The slow shaft of a crane's hoist gearbox ends inside the case on one side. Its bearing there needs a housing that can be fitted from outside and keeps the oil in. The datum is the outer face of the case wall.

- Wall 25 mm thick, with a bore of 250 mm and six tapped M12 holes on a 276 mm circle.
- Bearing 150 × 225 × 56. Its inner end lies flush with the wall's inside, so 31 mm of it stand outside the wall.
- A 1 mm shim goes between housing and wall to set end float.
- Radial load 70 kN at about 10 rpm.
- The next shaft's housing leaves 156 mm of radius free.
- Splash oil inside, workshop dust outside. Twenty a year.

More than half of the bearing stands outside the wall, so the housing must be a deep cup and not a flat cover. I turn it from S355 and grind the bearing seat. The seat is 225 H7, which is 225.000 to 225.046 mm, and is drawn at the middle of that. The outer ring must slide in it to give the shaft the end float that the shim sets. A seat of 224.98 mm would grip the ring by 0.02 mm and hold the shaft. The bearing at the shaft's other end must slide as well, so I have asked the designer of its housing for a seat of 225 H7 too.

The spigot fits the wall's bore with 0.06 mm of play and reaches through all 25 mm. It passes 70 kN to the wall at 70,000 / (250 × 25) = 11 MPa, so the screws carry no shear. The load's centre is 15.5 mm from the middle of the wall. The flange and six screws take that small moment, 1.1 kN m.

The flange is 298 mm across, inside the 156 mm radius, and 17 mm thick over the shim. A 240 mm boss covers the rest of the bearing and leaves room for the screw heads.

Inside, a shoulder 7.5 mm high stops the outer ring. A 5 mm recess behind it keeps the end wall off the turning parts. That wall is 19 mm thick and unbroken, so no shaft seal is needed. Oil can still creep past the spigot and along the screws, whose holes go right through the case wall. Both faces of the shim and the screws' threads therefore get anaerobic sealant on assembly.

The part in CadQuery (millimetres):

```python
"""Output capsule."""

import cadquery as cq

RING_PLAY = 0.023  # on the diameter, around the bearing's outer ring, which must slide: the middle of 225 H7
SLIP = 0.06
LEAD_IN = 1  # chamfer of shaft ends, shoulders and bores
CLEAR = 13.5
SHIM = 1  # under each capsule's flange; it is picked on assembly to leave the shaft 0.3 of end float, which isn't drawn

# bearing: bore, outside, width. depth: how far the spigot reaches in from the wall's face. edge: from the screws to the flange's rim.
d, outer, width = 150, 225, 56
spigot, flange, depth, screws, edge = 250, 298, 25, 6, 11
seal_width = 15
t = 18
relief = 5
seat = width - depth
top = seat + 9 + seal_width
circle = flange / 2 - edge

# Outside and inside of a bearing capsule, both from its spigot's end; the wall's face is z = 0.
spigot_r, flange_r, boss_r = (spigot - SLIP) / 2, flange / 2, (spigot - 10) / 2
outside = [
    (spigot_r - LEAD_IN, -depth),
    (spigot_r, LEAD_IN - depth),
    (spigot_r, SHIM),
    (flange_r - LEAD_IN, SHIM),
    (flange_r, SHIM + LEAD_IN),
    (flange_r, t - LEAD_IN),
    (flange_r - LEAD_IN, t),
    (boss_r, t),
    (boss_r, top - LEAD_IN),
    (boss_r - LEAD_IN, top),
]
shoulder, floor = outer / 2 - 0.1 * (outer - d), seat + relief
slide = (outer + RING_PLAY) / 2
inside = [
    (slide + LEAD_IN, -depth),
    (slide, LEAD_IN - depth),
    (slide, seat),
    (shoulder, seat),
    (shoulder, floor),
]

holes = (
    cq.Workplane("XY")
    .polarArray(circle, 180 / screws, 360, screws)
    .circle(CLEAR / 2)
    .extrude(top)
)

result = (
    cq.Workplane("XZ")
    .polyline([*outside, (0, top), (0, floor), *inside[::-1]])
    .close()
    .revolve(360, (0, 0, 0), (0, 1, 0))
    .cut(holes)
)
```
